This cap closes the rod end of an air cylinder at 10 bar. Measure from its outer face, on the rod axis. The barrel's end face lies at 14.5 mm; its bore is 40 mm, and its outline is a 60 mm square, R10, with a 2.5 mm port band on top and T-slots that must run on. A 44 x 1.5 mm O-ring in a groove in that end face seals against the cap. The 12 mm rod slides in a bush 12 x 14 x 8 mm and is sealed by a wiper seal 12 x 16 x 4 mm. A rubber buffer (rim 33.8 x 0.8 mm, body 32.6 mm across, bore 24 mm, 2.5 mm thick) stops the piston's 35 x 1.5 mm flange at 16 mm; it may give 0.8 mm. Four M10 screws on a 42 mm square have heads 14 x 7.2 mm, seated at 8 mm. A G1/8 port on the band, at 8 mm, feeds the rod side of the piston. Stops push on the cap with 3.5 kN. Make 5,000 a year.

I turn the cap from a solid 6061-T6 extrusion that already has the outline and slots. Spigot, bush seat and wiper groove come from one chucking, so the rod runs true to the bore. The spigot is 39.95 mm across and 2 mm long.

The bush goes in from inside against a shoulder at 5.5 mm, and air pushes it onto that shoulder. The wiper groove is 16 mm across behind a 14.6 mm mouth, so the seal snaps in from the front behind 0.7 mm a side. The buffer snaps into a 34 mm undercut in the same way.

A counterbore of 14.8 mm would leave a 1.2 mm skin at each corner. The corners are therefore turned back to a 72 mm circle, 7 mm deep.

The port's 4 mm passage stops short of the bush. A 3.5 mm hole, 10 mm off the axis, joins it to the chamber between bush and buffer. Anodising finishes the cap.

The model, in CadQuery:

```python
"""Front cap. Z runs inward from the outer face, on the rod axis; the port band is toward +Y."""

import math
import cadquery as cq

BORE = 40  # H8, honed to Ra 0.4
CAP_T = 14.5
EDGE = 0.3  # edge break and small lead-in
LEAD_ANGLE = 30  # lead-ins that a seal or the bush passes
DRILL_POINT, JIG_DRILL_POINT = 140, 118
WIDTH = 60
CORNER_R = 10
BAND_W = 29
BAND_FOOT = 31.4
BAND_H = 2.5
BAND_R = 0.8  # blends at the band's top and foot
TOP = WIDTH / 2 + BAND_H
SLOT_W = 7.2
SLOT_DEPTH = 4.5
SLOT_MOUTH = 5.6
SLOT_LIP = 1
SLOT_PITCH = 14
DIE_R = 0.3
SCREW_PITCH = 42
CLEAR_D = 10.5
COUNTERBORE_D = 14.8
COUNTERBORE_DEPTH = 8
COUNTERBORE_CHAMFER = 0.8
RELIEF_D = 72  # the corners are turned back to this, which opens the counterbores
RELIEF_DEPTH = 7
OPENING_W = 10  # between the two blunt tips beside each screw head
PORT_D = 9.728
PORT_AT = 8
PORT_MOUTH = 10.4
PORT_THREAD_L = 8
PORT_DRILL, PORT_DRILL_L = 8.8, 10
PASSAGE_D = 4
FEED_D, FEED_AT = 3.5, 10  # from the front passage into the chamber
SPIGOT_D = BORE - 0.05
SPIGOT_L = 2
CAP_L = CAP_T + SPIGOT_L
RECESS_D, RECESS_AT = 35.6, 15.2  # takes the piston's end flange, and lets the buffer give 0.8
SEAT_D, SEAT_AT = 33, 13.5  # buffer seat
SEAT_LEAD = 0.5  # opens wider than the buffer's rim
UNDERCUT_D, UNDERCUT_W = 34, 1
MOUTH_D = 14.6
MOUTH_L, MOUTH_LEAD = 1, 0.4
WIPER_D, WIPER_L = 16, 4  # pushed in from the front, it snaps 0.7 a side behind the mouth
WIPER_GROOVE_TO = WIPER_L + 0.2
THROAT_D = 12.5
BUSH_D, BUSH_L = 14, 8  # ISO 3547 wrapped bush in an H7 seat
BUSH_LEAD = 0.6
BUSH_AT = SEAT_AT - BUSH_L


def rise(length, angle=LEAD_ANGLE):
    """How far a slope of that length and angle stands off the axis."""
    return length * math.tan(math.radians(angle))


def turned(*corners):
    """A round piece on the Z axis, from its half section's corners as (diameter, z)."""
    section = cq.Workplane("XZ").polyline([(d / 2, z) for d, z in corners]).close()
    return section.revolve(360, (0, 0, 0), (0, 1, 0))


def drilling(d, depth, point=DRILL_POINT):
    """Corners of a drilled hole with its point, from z = 0 inward."""
    return [(d, depth), (0, depth + rise(d / 2, 90 - point / 2))]


def blank():
    """The rounded square with its port band."""
    half = WIDTH / 2
    return (
        cq.Workplane("XY")
        .polyline([(-half, -half), (half, -half), (half, half), (BAND_FOOT / 2, half), (BAND_W / 2, TOP),
                   (-BAND_W / 2, TOP), (-BAND_FOOT / 2, half), (-half, half)])
        .close()
        .extrude(CAP_T)
        .edges("|Z and (<X or >X)")
        .fillet(CORNER_R)
        .edges("|Z")
        .edges(cq.selectors.BoxSelector((-BAND_FOOT / 2 - BAND_R, half - 1, -1), (BAND_FOOT / 2 + BAND_R, TOP + 1, CAP_T + 1)))
        .fillet(BAND_R)
    )


def sensor_slots():
    """Two T-slots each in the left, lower and right side."""
    slot = (
        cq.Workplane("XY")
        .polyline([(SLOT_DEPTH / 2, -SLOT_MOUTH / 2), (SLOT_DEPTH / 2, SLOT_MOUTH / 2),
                   (-SLOT_LIP, SLOT_MOUTH / 2), (-SLOT_LIP, SLOT_W / 2),
                   (-SLOT_DEPTH, SLOT_W / 2), (-SLOT_DEPTH, -SLOT_W / 2),
                   (-SLOT_LIP, -SLOT_W / 2), (-SLOT_LIP, -SLOT_MOUTH / 2)])
        .close()
        .extrude(CAP_T)
        .edges("|Z and (not >X)")
        .fillet(DIE_R)
    )
    pair = slot.translate((WIDTH / 2, -SLOT_PITCH / 2, 0)).union(slot.translate((WIDTH / 2, SLOT_PITCH / 2, 0)))
    lower = pair.rotate((0, 0, 0), (0, 0, 1), 270)
    left = pair.rotate((0, 0, 0), (0, 0, 1), 180)
    return pair.union(lower).union(left)


def cap_body(passage_to):
    """The cap without its rod bore and feed hole. The air passage ends at passage_to from the axis."""
    cap = blank().faces("<Z").edges().chamfer(EDGE).cut(sensor_slots())

    # Spigot that centres the cap in the bore
    spigot = cq.Workplane("XY", origin=(0, 0, CAP_T)).circle(SPIGOT_D / 2).extrude(SPIGOT_L)
    cap = cap.union(spigot.faces(">Z").edges().chamfer(EDGE))

    # Recess for the piston, and the buffer's undercut seat
    cap = cap.cut(turned((0, SEAT_AT), (UNDERCUT_D, SEAT_AT), (UNDERCUT_D, SEAT_AT + UNDERCUT_W), (SEAT_D, SEAT_AT + UNDERCUT_W),
                         (SEAT_D, RECESS_AT - SEAT_LEAD), (SEAT_D + 2 * SEAT_LEAD, RECESS_AT),
                         (RECESS_D, RECESS_AT), (RECESS_D, CAP_L), (0, CAP_L)))

    # Screw seats, opened at the corners
    cap = (
        cap.faces("<Z")
        .workplane(origin=(0, 0, 0))
        .rarray(SCREW_PITCH, SCREW_PITCH, 2, 2)
        .hole(CLEAR_D)
        .rarray(SCREW_PITCH, SCREW_PITCH, 2, 2)
        .cskHole(COUNTERBORE_D, COUNTERBORE_D + 2 * COUNTERBORE_CHAMFER, 90, COUNTERBORE_DEPTH)
    )
    relief = cq.Workplane("XY").circle(WIDTH).circle(RELIEF_D / 2).extrude(RELIEF_DEPTH)
    openings = cq.Workplane("XY").polarArray(RELIEF_D / 2, 45, 360, 4).rect(OPENING_W / 2, OPENING_W).extrude(RELIEF_DEPTH)
    cap = cap.cut(relief).cut(openings)

    # Port and air passage
    cone = rise((PORT_DRILL - PASSAGE_D) / 2, 90 - DRILL_POINT / 2)
    port = turned((0, 0), (PORT_MOUTH, 0), (PORT_D, (PORT_MOUTH - PORT_D) / 2), (PORT_D, PORT_THREAD_L), (PORT_DRILL, PORT_THREAD_L),
                  (PORT_DRILL, PORT_DRILL_L), (PASSAGE_D, PORT_DRILL_L + cone), *drilling(PASSAGE_D, TOP - passage_to))
    return cap.cut(port.rotate((0, 0, 0), (1, 0, 0), 90).translate((0, TOP, PORT_AT)))


cap = cap_body(FEED_AT)

# Mouth with its lead-in, wiper groove, throat and bush seat
cap = cap.cut(turned((0, 0), (MOUTH_D + 2 * rise(MOUTH_LEAD), 0), (MOUTH_D, MOUTH_LEAD), (MOUTH_D, MOUTH_L),
                     (WIPER_D, MOUTH_L), (WIPER_D, WIPER_GROOVE_TO),
                     (THROAT_D, WIPER_GROOVE_TO), (THROAT_D, BUSH_AT), (BUSH_D, BUSH_AT), (BUSH_D, SEAT_AT - BUSH_LEAD),
                     (BUSH_D + 2 * rise(BUSH_LEAD), SEAT_AT), (0, SEAT_AT)))

# Feed hole between the bush and the buffer
feed = turned((0, 0), (FEED_D, 0), *drilling(FEED_D, SEAT_AT - PORT_AT, JIG_DRILL_POINT))
cap = cap.cut(feed.rotate((0, 0, 0), (1, 0, 0), 180).translate((0, FEED_AT, SEAT_AT)))

result = cap
```
